Below the opening of a laser cabin, a sheet must close the front wall on each side of a pedestal that already stands there. Half-widths from the pedestal's axis, with heights above the floor, are: 330 mm up to 190, 320 to 210, 260 to 580, 285 to 600, and a round guard of 154.2 to 770. A beam turns above, its underside at 780; steel bars on it hang down to 764, but only beyond a radius of 452. The wall's floor is at 175, its top rail ends at 760 and its corner post starts at 1,440 from the axis. Rubber behind the sheet closes narrow gaps. Forty are needed a year, for left and right.

The sheet must follow a stepped pedestal without touching it, since welded walls never land exactly. I cut the steps by laser in 2 mm DC01, which needs no extra tool, and weld the sheet to the wall's frame.

Its edge stays 3 mm from the pedestal's box and top plate, 5 mm from the seat and the round guard, and 15 mm from the sides of the pedestal's foot. The rubber covers those gaps.

Above the rail, a tongue rises to 776 mm, 4 mm under the beam. It ends 448 mm from the axis, just inside the circle of the hanging bars, so it shuts out light where the bars do not pass.

The sheet is flat and has no bends, so the same piece turned over fits the other side.

The part in build123d (millimetres):

```python
"""Skirt skin. The right one, seen from outside; it closes round the pedestal, and a tongue rises under the beam, inside the circle of the bars that hang from it.
It is drawn lying flat: x is the distance from the pedestal's axis, and y the height above the floor."""

import math
from build123d import *

PITCH = {3: 0.5, 4: 0.7, 5: 0.8, 6: 1, 8: 1.25, 10: 1.5, 12: 1.75, 16: 2}  # ISO 261 coarse
PORT = (8, 1, 11)  # for grease, M8 x 1: thread, pitch, depth of the thread
RIVET_NUT = {4: (6, 12, 6), 6: (9, 16, 8), 8: (11, 19, 10), 10: (13, 23, 12)}  # with a flush head: hole, length, length of the thread
UP = (Align.CENTER, Align.CENTER, Align.MIN)
PZ = (0, 0, 1)
CENTRE = [(0, 0)]


def outline(points, plane=Plane.XY, radius=0.0):
    """A sketch through the points, with rounded corners if a radius is given."""
    with BuildSketch(plane) as sketch:
        with BuildLine():
            Polyline(*points, close=True)
        make_face()
        if radius:
            fillet(sketch.vertices(), radius)
    return sketch.sketch


def round_bar(d, z0, z1, plane=Plane.XY, spots=CENTRE, mode=Mode.ADD):
    with Locations(*[plane.location * Pos(x, y, z0) for x, y in spots]):
        Cylinder(d / 2, z1 - z0, align=UP, mode=mode)


def drill(*groups):
    """Cuts the holes. A blind thread or reamed hole has its drill's run-out under it."""
    for h in groups:
        round_bar(RIVET_NUT[h.d][0] if h.kind == "rivet nut" else h.d, -h.depth, 0, h.plane, h.spots, Mode.SUBTRACT)
        if h.kind == "port":
            round_bar(PORT[0], -PORT[2], 0, h.plane, h.spots, Mode.SUBTRACT)
        if h.kind == "tapped":
            round_bar(tap_drill(h.d), -h.depth - 2 * PITCH[h.d], -h.depth, h.plane, h.spots, Mode.SUBTRACT)
        if h.kind == "reamed blind":
            round_bar(ream_drill(h.d), -h.depth - 1, -h.depth, h.plane, h.spots, Mode.SUBTRACT)


def tap_drill(m):
    return round(m - PITCH[m] + 0.01, 1)


def ream_drill(d):
    return round(d - 0.2, 1) if d < 13 else math.floor(d) - 0.5


WIDTH = 3000
SKID = (80, 120, 4)
POST = (60, 60, 5)
SKID_LOW = 50
FLOOR_T = 5
SKIN_T = 2
SKID_TOP = SKID_LOW + SKID[1]
FLOOR = SKID_TOP + FLOOR_T
P = POST[0]
HALF = WIDTH / 2
INNER = HALF - P
SEAT = 660
SEAT_T = 20
SKIRT_TOP = 760
SKIRT_IN = SEAT / 2 + 5
BEAM_HALF = 450
BEAM_LOW = 780
THROAT = 4


def plate(points, t, *holes, radius=0.0):
    """A flat piece on z = 0, cut to the points."""
    with BuildPart() as flat:
        extrude(outline(points, radius=radius), amount=t, dir=PZ)
        drill(*holes)
    return flat.part


PEDESTAL = 520
PEDESTAL_TOP = 570
PEDESTAL_H = 370
PLATE_T = 20
PEDESTAL_LOW = SKID_TOP + SEAT_T + PLATE_T
TOP_Z = PEDESTAL_LOW + PEDESTAL_H + PLATE_T
GUARD_D = 308.4
SKIN_LOW = FLOOR + 1

a, b, c, low, top, tip = SKIRT_IN, PEDESTAL / 2 + 3, PEDESTAL_TOP / 2 + 3, PEDESTAL_LOW + 3, TOP_Z + 3, BEAM_HALF + 2 - THROAT
tongue = [(tip, SKIRT_TOP), (tip, BEAM_LOW - THROAT), (GUARD_D / 2 + 5, BEAM_LOW - THROAT)]

result = plate([(a, SKIN_LOW), (INNER - 0.5, SKIN_LOW), (INNER - 0.5, SKIRT_TOP), *tongue, (GUARD_D / 2 + 5, top), (c, top), (c, top - PLATE_T - 6), (b, top - PLATE_T - 6), (b, low), (a, low)], SKIN_T)
```
